- Visible metal frame of a pocket cutlery handle. It holds a soft grip pad and covers the edge of a steel plate.
- Datum: handle centre, x along, y to the back; z = 0 on the plate's underside, where tools slide.
- The plate is 0.8 mm thick, 86.8 x 18.3 mm with round ends. Under its rim are eight recesses 0.6 mm high, at (±44, 0) and at x = -20, 4.5 and 22 on both long sides. They are round embosses, 5.6 mm across at the roof, and the plate's top stands 0.6 mm higher over them.
- The plate has a notch 8.4 mm wide, centred on x = 13, from the front to y = -0.3. A tool's neck needs at least 7 mm clear there.
- The pad rests on the plate and must be gripped all round its edge, which is 1.1 mm thick.
- The handle may be up to 20 mm wide. It is held in the hand and must not come off under a 50 N pull.
- Salt, acid, dishwater. 400,000 a year, at low cost.

I draw this as a shallow pan from 0.4 mm 304 stainless, soft enough to draw and to clinch later, then punch out the window. That leaves a border 3.2 mm wide, which presses on the pad's edge.

The skirt is 2.1 mm high with a 1.1 mm outer radius along its top edge. It passes round the plate with 0.2 mm clearance and lines the notch, leaving 7.2 mm for the neck. Sheet drawn round the notch's inner corners would have to stretch sharply, so 1.2 mm holes relieve it there.

The frame fastens itself. At the ends and along the back, five places of the skirt are staked inward under the plate; at the open front, three 3.2 mm tabs fold under. Tabs reach about 0.9 mm beneath the rim and lugs about 0.5 mm. All lie inside the recesses, 0.2 mm clear of the tools. No screws or glue are needed; the pull is still to be tested.

The model, in FreeCAD:

```python
"""Scale: the frame, as clinched. z = 0 is the skirt's lower edge, 0.2 mm above the plate's underside."""

from math import atan, cos, hypot, sin, sqrt

import FreeCAD as App
import Part
from FreeCAD import Vector

LENGTH, WIDTH, END_R = 88, 19.5, 9
NOTCH_X, NOTCH_W, NOTCH_END, NOTCH_R, MOUTH_R = 13, 7.2, -0.9, 1.2, 2.2
SCALE_T, SCALE_H, SCALE_R, BORDER = 0.4, 2.1, 1.1, 3.2
CORNER_CUT_D = 1.2  # frees the skirt at the notch's inner corners
NOTCH_CORNERS = [(NOTCH_X + s * (NOTCH_W / 2 - NOTCH_R * (1 - sqrt(0.5))), NOTCH_END - NOTCH_R * (1 - sqrt(0.5))) for s in (1, -1)]
STAKE_R, STAKE_IN = 1, 0.7
CLINCH_X, TAB_W, TAB_IN = (-20, 4.5, 22), 3.2, 1.5


def upright_edges(shape):
    return [e for e in shape.Edges if abs(e.tangentAt(e.FirstParameter).z) > 0.99]


def round_top(shape, height, radius):
    return shape.makeFillet(radius, [e for e in shape.Edges if e.BoundBox.ZMin > height - 0.01])


def discs(points, radius, height, z=0):
    return Part.makeCompound([Part.makeCylinder(radius, height, Vector(x, y, z)) for x, y in points])


def plan(inset, height):
    """The handle's barrel outline, drawn in by inset and extruded to height."""
    centre, r = LENGTH / 2 - END_R, END_R - inset
    lean = 2 * atan((WIDTH / 2 - END_R) / centre)
    x, y = centre + r * sin(lean), r * cos(lean)
    notch_w = NOTCH_W + 2 * inset
    notch = Part.makeBox(notch_w, WIDTH, height, Vector(NOTCH_X - notch_w / 2, NOTCH_END + inset - WIDTH, 0))
    notch = notch.makeFillet(NOTCH_R + inset, upright_edges(notch))
    outline = Part.Wire([
        Part.Arc(Vector(-x, y, 0), Vector(0, WIDTH / 2 - inset, 0), Vector(x, y, 0)).toShape(),
        Part.Arc(Vector(x, y, 0), Vector(centre + r, 0, 0), Vector(x, -y, 0)).toShape(),
        Part.Arc(Vector(x, -y, 0), Vector(0, inset - WIDTH / 2, 0), Vector(-x, -y, 0)).toShape(),
        Part.Arc(Vector(-x, -y, 0), Vector(-centre - r, 0, 0), Vector(-x, y, 0)).toShape(),
    ])
    body = Part.Face(outline).extrude(Vector(0, 0, height)).cut(notch)
    if inset < MOUTH_R:
        mouth = sorted(upright_edges(body), key=lambda e: e.CenterOfMass.y)[:2]
        body = body.makeFillet(MOUTH_R - inset, mouth)
    return body


def drawn_shell():
    """The scale as it leaves the drawing die."""
    room = round_top(plan(SCALE_T, SCALE_H - SCALE_T), SCALE_H - SCALE_T, SCALE_R - SCALE_T)
    return round_top(plan(0, SCALE_H), SCALE_H, SCALE_R).cut(room)


def tabs(inset):
    blocks = [
        Part.makeBox(TAB_W, 2 * BORDER, SCALE_T, Vector(x - TAB_W / 2, -WIDTH / 2 - BORDER, 0))
        for x in CLINCH_X
    ]
    band = plan(SCALE_T / 2, SCALE_T).cut(plan(inset, SCALE_T))
    return band.common(Part.makeCompound(blocks))


def stake_points():
    """Punch centres, just outside the outline at the ends and along the back."""
    out = STAKE_R - STAKE_IN
    centre, bulge = LENGTH / 2 - END_R, WIDTH / 2 - END_R
    depth = (centre**2 - bulge**2) / (2 * bulge)  # the long arc's centre lies this far below the x axis
    points = [(s * (LENGTH / 2 + out), 0) for s in (1, -1)]
    for x in CLINCH_X:
        k = (depth + WIDTH / 2 + out) / hypot(x, depth + WIDTH / 2)
        points.append((k * x, k * (depth + WIDTH / 2) - depth))
    return points


def make_scale():
    corner_cuts = discs(NOTCH_CORNERS, CORNER_CUT_D / 2, SCALE_H)
    frame = drawn_shell().cut(plan(BORDER, SCALE_H)).cut(corner_cuts)
    seats = plan(SCALE_T / 2, SCALE_T).common(discs(stake_points(), STAKE_R + SCALE_T, SCALE_T))
    stakes = discs(stake_points(), STAKE_R, 2 * SCALE_T, -SCALE_T)
    return frame.fuse(tabs(TAB_IN)).fuse(seats).cut(stakes).removeSplitter()


result = make_scale()
Part.show(result)
```
